Needed: 40 a year of a part that holds a worm gearmotor inside a robot's side wall, in line with its pinion's outer bearing. Datum: the pinion's axis where it meets the wall's inner face.
- Wall: two 3.4 mm holes, 8 mm behind the axis and 13.5 mm above and below it.
- Bearing, 22 mm outside, stands 3.5 mm proud of the wall.
- Gearbox face 25.5 mm from the wall, bush 10 mm; tapped M3 holes 8 mm ahead of and 25 mm behind the axis, 9 mm above and below.
- Pinion: 19 mm over its teeth, from 7.5 to 15.5 mm off the wall.
- Mating gear: 40 mm across, 27.5 mm ahead of the axis. Its clutch is 30 mm across up to 19 mm from the wall, then 20 mm across up to 23 mm.
- Tooth force: 125 N running, 235 N when the clutch slips.
- Room: 22 mm below the axis, 19 mm above.

What matters is that bush and bearing share one axis; otherwise the pinion binds. So one piece spans both, and its two pilots are sized on the mill in a single set-up. At this volume it is printed in PETG, lying on its motor plate, with extra walls for the tooth force.

The motor plate is 3.5 mm thick and takes four screws. From it a block 22 mm long reaches to the wall, bored to 20 mm round the 19 mm pinion. It starts 4 mm ahead of the axis, which leaves that side open for the mesh and clears the 40 mm gear by 3.5 mm.

At the wall a 22 mm pilot fits over the proud half of the bearing and centres the bracket. Two threaded inserts take screws from outside the wall. At 35 mm high it fits between floor and rim.

The model, in CadQuery:

```python
"""Motor bracket.

The origin lies in the middle of the robot's width, on the mating gear's axis; the brief's datum is at (-51.5, 27.5, 0).
+x points from the wall inward, +y to the rear and +z up."""

import cadquery as cq

BODY_X, WALL = 55, 3.5  # half width
INNER_X = BODY_X - WALL
LEAD_IN = 0.5
INSERT_D = 4
CLEAR_M3 = 3.4
B608 = (8, 22, 7, 12.5)
MODULE = 1
GEAR_TEETH = 38
PINION_TEETH = 17
PINION_Y = MODULE * (GEAR_TEETH + PINION_TEETH) / 2
PINION_D = MODULE * (PINION_TEETH + 2)
MOTOR_BUSH_D = 10
MOTOR_HOLES, BUSH_HOLE = [(x, y) for x in (-25, 8) for y in (-9, 9)], MOTOR_BUSH_D + 0.05
FLIPPER_MOTOR_X = 26  # its mounting face, on the right side
BRACKET_YS, BELL_YS, BRACKET_Z, BELL_BORE = (12, 60), (23.5, 45.5), 17.5, PINION_D + 1  # the motor bracket's plate, and its bell round the pinion
BRACKET_SCREWS = [(8, z) for z in (-13.5, 13.5)]  # from the pinion's axis


def block(x, ys, length):
    """A block that runs from x toward +x, over the bracket's full height."""
    return (
        cq.Workplane("YZ", origin=(x, sum(ys) / 2, 0))
        .rect(ys[1] - ys[0], 2 * BRACKET_Z)
        .extrude(length)
    )


# a bell, open toward the gear, that holds the flipper gearbox's bush in line with the pinion's bearing
face = -FLIPPER_MOTOR_X - WALL
wall_side = cq.Workplane(cq.Plane(origin=(-INNER_X, PINION_Y, 0), xDir=(0, 1, 0), normal=(-1, 0, 0)))
motor_side = cq.Workplane(cq.Plane(origin=(-FLIPPER_MOTOR_X, PINION_Y, 0), xDir=(0, -1, 0), normal=(1, 0, 0)))

bracket = (
    block(face, BRACKET_YS, WALL)
    .edges("|X")
    .fillet(4)
    .union(block(-INNER_X, BELL_YS, INNER_X + face))
    .copyWorkplane(wall_side)
    .pushPoints([(0, 0)])
    .cskHole(B608[1], B608[1] + 2 * LEAD_IN, 90, depth=B608[2] - WALL)
    .pushPoints([(0, 0)])
    .hole(BELL_BORE, depth=INNER_X + face)
    .pushPoints(BRACKET_SCREWS)
    .cskHole(INSERT_D, INSERT_D + 2 * 0.3, 90, depth=7)
    .copyWorkplane(motor_side)
    .pushPoints([(0, 0)])
    .cskHole(BUSH_HOLE, BUSH_HOLE + 2 * 0.2, 90, depth=WALL)
    .pushPoints(MOTOR_HOLES)
    .cskHole(CLEAR_M3, CLEAR_M3 + 2 * 0.3, 90, depth=WALL)
)

result = bracket
```
